- Job: stiffens a curved bay door under an underwater drone and ties it to its hinge shaft. Six ribs share a leaf.
- Datum: the hull's axis, with angles from the keel, door shut.
- Door skin: inside radius 495.24 mm, from 0.3° to 43.5°. M5 screws come through it at 12° and 27°.
- Two flat bars run along the leaf at 6° and 33°, 38.1 mm wide, from radius 465 to 484.05 mm.
- Hinge shaft: 34.925 mm, at radius 469 mm and 40.5°. It has an M10 thread for each rib, opening straight up.
- Payload: its side stands 270 mm from the hull's centre plane, level with the hinge. Nothing may touch it while the door turns 90°.
- Load: 117 N m about the hinge, from trapped water during hoisting.
- Seawater, flooded, to 1,000 m.
- 72 a year.

The rib fills the space between the skin and the bars' inner faces, so it is an arc 30.2 mm deep. In 19.05 mm plate the bending stress between the notches is 117,000 / (19.05 × 30.24² / 6) = 40 MPa, which 6061 stands even where welding has softened it. A flat arc with notches suits laser cutting.

The bars are welded into 38.7 mm notches. Only 11 mm of rib remains outside them, so the welded bar must carry the inner side of the bending.

The eye has a radius of 25 mm round a 35 mm bore, and stays just inside the skin. A flat 23 mm above the shaft's axis seats a low M10 button head. With the door open, the head points at the payload and clears it by 6 mm.

The shaft bore and the screw holes are drilled after welding, so that six ribs line up on one shaft.

CAD program (CadQuery, mm):

```python
"""Door rib."""

import math
import cadquery as cq

HULL_R = 500
SKIN = 4.76
INNER = HULL_R - SKIN
PLATE = 19.05
RAIL_W = 38.1
WELD_GAP = 0.6  # in the notches that take a rail
HINGE_ANGLE = 40.5
HINGE_R = 469
HINGE = (-HINGE_R * math.sin(math.radians(HINGE_ANGLE)), -HINGE_R * math.cos(math.radians(HINGE_ANGLE)))
RIB_R = 465
RIB_EYE = 25
RIB_FLAT = 23
RIB_START = 2
DOOR_RAILS = (6, 33)
DOOR_SCREWS = (12, 27)
RIB_SCREW_CLEARANCE = 11  # M10
HINGE_BORE = 35
THREAD, PITCH, CORE = 5, 0.8, 4.2  # M5
THREAD_DEPTH = 14


def rim(angle, r):
    """A point of the hull's section, at that angle from straight down."""
    a = math.radians(angle)
    return (-r * math.sin(a), -r * math.cos(a))


middle = (RIB_START + HINGE_ANGLE) / 2
rib = (
    cq.Workplane("XY")
    .moveTo(*rim(RIB_START, INNER))
    .threePointArc(rim(middle, INNER), rim(HINGE_ANGLE, INNER))
    .lineTo(*rim(HINGE_ANGLE, RIB_R))
    .threePointArc(rim(middle, RIB_R), rim(RIB_START, RIB_R))
    .close()
    .extrude(PLATE)
)

# The hinge's eye, with a flat for the screw's head
eye = cq.Workplane("XY").center(*HINGE).circle(RIB_EYE).extrude(PLATE)
flat = cq.Workplane("XY").center(HINGE[0], HINGE[1] + RIB_FLAT + 5).rect(30, 10).extrude(PLATE)
rib = rib.union(eye).cut(flat)

# Notches for the door's rails
notch = cq.Workplane("XY").center(RIB_R + PLATE - 20, 0).rect(40, RAIL_W + WELD_GAP).extrude(PLATE)
for a in DOOR_RAILS:
    rib = rib.cut(notch.rotate((0, 0, 0), (0, 0, 1), 270 - a))

rib = rib.cut(cq.Workplane("XY").center(*HINGE).circle(HINGE_BORE / 2).extrude(PLATE))

# Upright when the door is shut; its low head swings clear of the payload.
rib_screw = (
    cq.Workplane("XZ", origin=(HINGE[0], HINGE[1], PLATE / 2))
    .circle(RIB_SCREW_CLEARANCE / 2)
    .extrude(-(RIB_FLAT + 1))
)
rib = rib.cut(rib_screw)

# A thread's core hole runs on for three pitches and ends in the drill's point.
core_end = INNER - THREAD_DEPTH - 3 * PITCH
tapped_hole = (
    cq.Workplane("XY", origin=(0, 0, PLATE / 2))
    .polyline([
        (INNER + 1.5, 0),
        (INNER + 1.5, THREAD / 2),
        (INNER - THREAD_DEPTH, THREAD / 2),
        (INNER - THREAD_DEPTH, CORE / 2),
        (core_end, CORE / 2),
        (core_end - 0.3 * CORE, 0),
    ])
    .close()
    .revolve(360, (0, 0, 0), (1, 0, 0))
)
for a in DOOR_SCREWS:
    rib = rib.cut(tapped_hole.rotate((0, 0, 0), (0, 0, 1), 270 - a))

result = rib
```
